- Needed: 4,000 a year, to close the top of a 1U case over a fibre drawer. It comes off for service with a screwdriver.
- Datum, mm: x from the centre line, y back from the drawer plate's front face, z from the top edge of the case's walls.
- Case: side walls' inner faces at x ±213.8; rear wall's outer face at y 230, its top edge at z 0. Clearance holes for M3 at y 98 and 215, z -7.3, on both sides.
- Top surface, finish included: no higher than z +1.28.
- Ear threads and screws reach inward to x ±211.6, up to z -8.9, back to y 81; tabs at the front corners reach z -7.3.
- The drawer's front, to x ±212, fills y 0 to 7 when shut. Opening, its top passes at z -3.3, and two clamp screws at x ±150 pass at z -5.6 when they grip a 2.5 mm strength member.
- Technicians draw bare fibres past the front edge.

A flat lid 427 mm wide with a free front edge would sag and leave a raw edge beside the fibres. I fold it from 1.2 mm DC01, punched and powder coated, and close the front edge with an open hem 350 mm wide. The hem hangs 3.6 mm below the top surface, to z -2.4, so the drawer's top passes 0.9 mm under it and the clamp screws 3.2 mm.

The side flanges drop between the case's walls with 0.2 mm a side. They are 15 mm deep where the M3 screws enter, but only 8.5 mm over the front 88 mm, to pass above the ear threads and end level with the front tabs. Collars 1.1 mm high give the M3 screws 2.3 mm of thread, so no loose nuts are needed. The rear edge rests on the rear wall. With one 0.07 mm coat the top stands at z 1.27, but only if the faces that touch the case are masked on both pieces; coated, they lift it to 1.41, over the limit.

The model, in CadQuery:

```python
"""Cover. Origin: the middle of the top's front edge."""

import cadquery as cq

T, BEND_R = 1.2, 0.8
KNEE = T + BEND_R  # from a flange's outer face to where its bend starts
COLLAR_H = {3: 1.1, 4: 1.3}  # height of a tapped collar by its thread
HEM_L, HEM_R, RELIEF_W, RELIEF_L = 8, 0.6, 1.5, 2.6
WIDTH, DEPTH, HEIGHT = 430, 230, 43.5
SIDE_X = WIDTH / 2
COVER_Y, COVER_X = 1.6, SIDE_X - T - 0.2
COVER_FLANGE, COVER_SHALLOW, COVER_STEP_Y = 15, 8.5, 88  # the flanges are shallower over the ears' screws
COVER_L = DEPTH - COVER_Y
HEM_W = 350
COVER_SCREW_Y = (98, 215)
COVER_SCREW_Z = 35


def hem(width):
    """An open hem under the sheet's edge, which runs along x from the origin."""
    r = HEM_R + T
    return (
        cq.Workplane("YZ")
        .moveTo(HEM_L, 0)
        .lineTo(r, 0)
        .threePointArc((0, -r), (r, -2 * r))
        .lineTo(HEM_L, -2 * r)
        .lineTo(HEM_L, T - 2 * r)
        .lineTo(r, T - 2 * r)
        .threePointArc((T, -r), (r, -T))
        .lineTo(HEM_L, -T)
        .close()
        .extrude(width)
    )


screws = [(y - COVER_Y, COVER_SCREW_Z - HEIGHT) for y in COVER_SCREW_Y]

cover = (
    cq.Workplane("XZ", origin=(0, COVER_L - KNEE, 0))
    .lineTo(COVER_X - KNEE, 0)
    .tangentArcPoint((KNEE, -KNEE))
    .lineTo(COVER_X, -COVER_FLANGE)
    .lineTo(COVER_X - T, -COVER_FLANGE)
    .lineTo(COVER_X - T, -KNEE)
    .tangentArcPoint((-BEND_R, BEND_R))
    .lineTo(0, -T)
    .close()
    .extrude(COVER_L - KNEE)
)
step = cq.Workplane(origin=(0, 0, -COVER_SHALLOW - COVER_FLANGE)).box(
    COVER_X, COVER_STEP_Y, COVER_FLANGE, centered=False
)
top = cq.Workplane(origin=(0, 0, -T)).box(COVER_X - KNEE, COVER_L, T, centered=False)
relief = cq.Workplane(origin=(0, 0, -T)).box(HEM_W / 2 + RELIEF_W, RELIEF_L, T, centered=False)
collars = (  # M3 collars
    cq.Workplane("YZ", origin=(COVER_X - T, 0, 0))
    .pushPoints(screws)
    .circle((3 + T) / 2)
    .extrude(-COLLAR_H[3])
)
holes = cq.Workplane("YZ", origin=(COVER_X, 0, 0)).pushPoints(screws).circle(3 / 2).extrude(-3 * T)

result = (
    cover.cut(step)
    .union(top)  # its rear edge lies on the rear wall
    .cut(relief)
    .union(hem(HEM_W / 2))  # it stiffens the free edge and spares the fibres
    .union(collars)
    .cut(holes)
    .mirror("YZ", union=True)
)
```
